Small fasteners get dropped into vacuum chambers, and the pump below has blades turning at 36,000 rpm. A guard across the pump's inlet must keep M3 nuts and headed M3 screws out; both measure 5.5 mm across flats or head.

- It lies in a recess of the inlet flange, 208 mm across and 4 mm deep, around a 192 mm throat.
- Four M3 threads on a 198 mm circle, at 0°, 90°, 180° and 270°; cap-screw heads are 3 mm high.
- Guard and screws stay below the flange's sealing face, at the top of the recess.
- The blades start 12 mm below the recess floor.
- The pump should move 1,000 l/s of nitrogen, so the guard may block as little as possible.
- High vacuum, some corrosive gas, baking at 120 °C.
- One per pump, 400 pumps a year.

A guard is wanted that stops a 5.5 mm nut and hardly stops gas. I cut it by laser from 0.61 mm 304 sheet, which resists the gas and the baking. At 400 a year a laser needs no tool of its own for this pattern.

The openings are hexagons 2.5 mm across flats and 2.9 mm across corners, so neither a nut nor a screw head passes, even edge on. They also stop the 3 mm shank of an M3 screw, headed or not. Openings of 4 mm would still stop nuts and heads, but a headless screw could fall through end first, and a headed one longer than 12 mm could hang through into the blades. One such screw can wreck the rotor.

Hexagons allow the same 0.5 mm web on every side. The open share of the mesh is (2.5/3)² = 69%. With 4 mm openings it would be (4/4.5)² = 79%, so keeping the long screws out costs some flow.

The disc is 207 mm across, 0.5 mm clear of the recess all round, and rests on a rim 7.5 mm wide. Four 3.4 mm holes take the screws. Sheet and heads together are 3.61 mm high, inside the 4 mm recess.

CAD program (FreeCAD, mm):

```python
"""Inlet net."""

from math import cos, hypot, radians, sin, sqrt

import FreeCAD as App
import Part
from FreeCAD import Vector

CLEAR = {3: 3.4, 4: 4.5, 5: 5.5, 8: 9}
THROAT_D = 192
NET_D = 207
NET_T = 0.61
NET_HOLES = (198, 4, 0)
MESH, MESH_WEB = 2.5, 0.5  # stops the shank of an M3 screw, not only its head


def polar(r, angle, z=0):
    return Vector(r * cos(radians(angle)), r * sin(radians(angle)), z)


def circle_of(holes):
    diameter, count, start = holes
    return [polar(diameter / 2, start + 360 * k / count) for k in range(count)]


MESH_CELL = [polar(MESH / sqrt(3), 30 + 60 * k) for k in range(6)]


def mesh_cells():
    step = MESH + MESH_WEB
    span = range(-int(THROAT_D / step), int(THROAT_D / step))
    cells = [((i + j % 2 / 2) * step, j * step * sqrt(3) / 2) for j in span for i in span]
    return [Vector(*cell, 0) for cell in cells if hypot(*cell) < (THROAT_D - MESH) / 2]


cells = [Part.makePolygon([cell + p for p in MESH_CELL + MESH_CELL[:1]]) for cell in mesh_cells()]
screws = [Part.Wire(Part.makeCircle(CLEAR[3] / 2, place)) for place in circle_of(NET_HOLES)]
outline = Part.Wire(Part.makeCircle(NET_D / 2))
holes = cells + screws
if Part.Face(outline).normalAt(0, 0).z > 0:  # seen from the face's own side, holes must run clockwise
    for hole in holes:
        hole.reverse()
net = Part.Face([outline] + holes).extrude(Vector(0, 0, NET_T))  # a face maker would sort thousands of holes, far too slowly

result = net
Part.show(result)
```
